We need the piece that holds a small vacuum gripper on a robot's vertical output shaft. The shaft is plain, 8 mm h7, and must not be marked. Users take the tool off and refit it often.

Datum: the shaft axis and the lower joint face, with angles from X.

- Below sits a flat 40 mm disc with a central pilot, 7.96 mm across and 2 mm high. The shaft end rests on it.
- The disc has four M3 threads on a 30 mm circle at 20, 110, 200 and 290°. M3 × 10 screws with 5.5 mm heads come from above.
- A 2.5 mm dowel stands 2 mm up from it on the same circle, at 155°.

Stay within 24 mm of the axis, where an air fitting stands, and within 20 mm of height. The joint carries 500 g and must not slip at 1.5 N m. Mass counts against the robot's payload. Dry indoor use; 1,000 a year.

The shaft must be held without a mark, so the bore itself does the gripping. I turn the piece from 6061-T6 bar for low mass: a 40 × 4 mm disc under a 22 × 10 mm hub. One 8 H7 bore takes the shaft and the pilot.

A 0.8 mm slit parts the hub, and a 1 mm relief above the disc frees both jaws, so the screw bends the jaws and not the disc. The slit is cut last, with a 40 mm saw. At the same depth a 25 mm saw's axis would run only 2.8 mm above the hub, and the arbor in its 8 mm bore needs 4 mm even without a collar. The 40 mm saw's axis runs 24.3 mm above the joint face and stops 11.5 mm out from the shaft axis, which leaves 10.3 mm over the hub for arbor and collar. At the bore the slit still reaches 0.2 mm below the relief's roof, so it parts the jaws; the grip is to be tested with that slit.

The M3 clamp screw crosses 7 mm from the axis and leaves 1.3 mm of wall to the bore. Greased, at 1 N m, it pulls about 1.5 kN. I estimate 1.8 N m of grip at the loosest fit, to be tested.

The four screw holes are 3.4 mm, and on the given circle each head stands 1.25 mm clear of the hub. The dowel hole is 2.7 mm, so its play takes up the error between pilot and dowel. There are four more holes of that size on the circle.

The model, in build123d:

```python
"""Flange."""

from math import cos, radians, sin
from build123d import *

M3 = 3
M3_CLEAR = 3.4
M3_COUNTERBORE = 6
PIN_SLIP = 2.7  # drilled; its play takes up the error between pilot and dowel
EDGE, LEAD_IN = 0.5, 0.3
DISC_D, DISC_H = 40, 4
HUB_D, HUB_H = 22, 10
BORE_D = 8  # H7, for the robot's 8 mm h7 output shaft; with the screw greased, the loosest fit carries over 1.5 N m
BOLT_CIRCLE, BOLT_ANGLE = 30, 20
BOLT_ANGLES = [BOLT_ANGLE + 90 * k for k in range(4)]
PIN_ANGLES = [a + 45 for a in BOLT_ANGLES] + [180]
SLIT_W, SLIT_END = 0.8, -8.5
SAW_D, SAW_Z = 40, 24.3  # its arbor clears the hub; the slit nicks the far side of the bore and runs out on the saw's radius
RELIEF_Z, RELIEF_W = 5, 1
RELIEF_X, RELIEF_SAW_D = 0.5, 63  # its floor is hollow, so the jaws are free almost to the bore's axis
CLAMP_X, CLAMP_Z, CLAMP_SEAT = 7, 10, 4.8
FLANGE_H = DISC_H + HUB_H
UP = (Align.CENTER, Align.CENTER, Align.MIN)
FLIP = Rot(180, 0, 0)


def polar(circle, angle):
    return circle / 2 * cos(radians(angle)), circle / 2 * sin(radians(angle))


def half_section(*points):
    """Half the section of a round shape about Z, from (radius, height) points."""
    with BuildSketch(Plane.XZ) as section:
        Polygon(*points, align=None)
    return section.sketch


rim, hub, bore = DISC_D / 2, HUB_D / 2, BORE_D / 2
with BuildPart() as flange:
    revolve(half_section((bore + EDGE, 0), (rim - LEAD_IN, 0), (rim, LEAD_IN), (rim, DISC_H - EDGE), (rim - EDGE, DISC_H),
                         (hub, DISC_H), (hub, FLANGE_H - EDGE), (hub - EDGE, FLANGE_H),
                         (bore + EDGE, FLANGE_H), (bore, FLANGE_H - EDGE), (bore, EDGE)), Axis.Z)
    with Locations(*[polar(BOLT_CIRCLE, a) for a in BOLT_ANGLES]):
        Hole(M3_CLEAR / 2)
    with Locations(*[Pos(*polar(BOLT_CIRCLE, a)) * FLIP for a in PIN_ANGLES]):
        CounterSinkHole(PIN_SLIP / 2, PIN_SLIP / 2 + LEAD_IN, counter_sink_angle=90)
    # Clamp screw: tapped in the far jaw, clear and counterbored in the near one
    with Locations(Plane.XZ * Pos(CLAMP_X, CLAMP_Z)):
        Hole(M3 / 2)
        Cylinder(M3_CLEAR / 2, hub, align=UP, mode=Mode.SUBTRACT)
        with Locations((0, 0, CLAMP_SEAT)):
            Cylinder(M3_COUNTERBORE / 2, hub, align=UP, mode=Mode.SUBTRACT)
    # The relief frees both jaws from the disc, and the slit parts them
    with Locations((RELIEF_X + RELIEF_SAW_D / 2, 0, RELIEF_Z)):
        Cylinder(RELIEF_SAW_D / 2, RELIEF_W, align=UP, mode=Mode.SUBTRACT)
    with BuildSketch(Plane.XZ):
        SlotCenterPoint((SLIT_END + SAW_D, SAW_Z), (SLIT_END + SAW_D / 2, SAW_Z), SAW_D)
    extrude(amount=SLIT_W / 2, both=True, mode=Mode.SUBTRACT)

result = flange.part
```
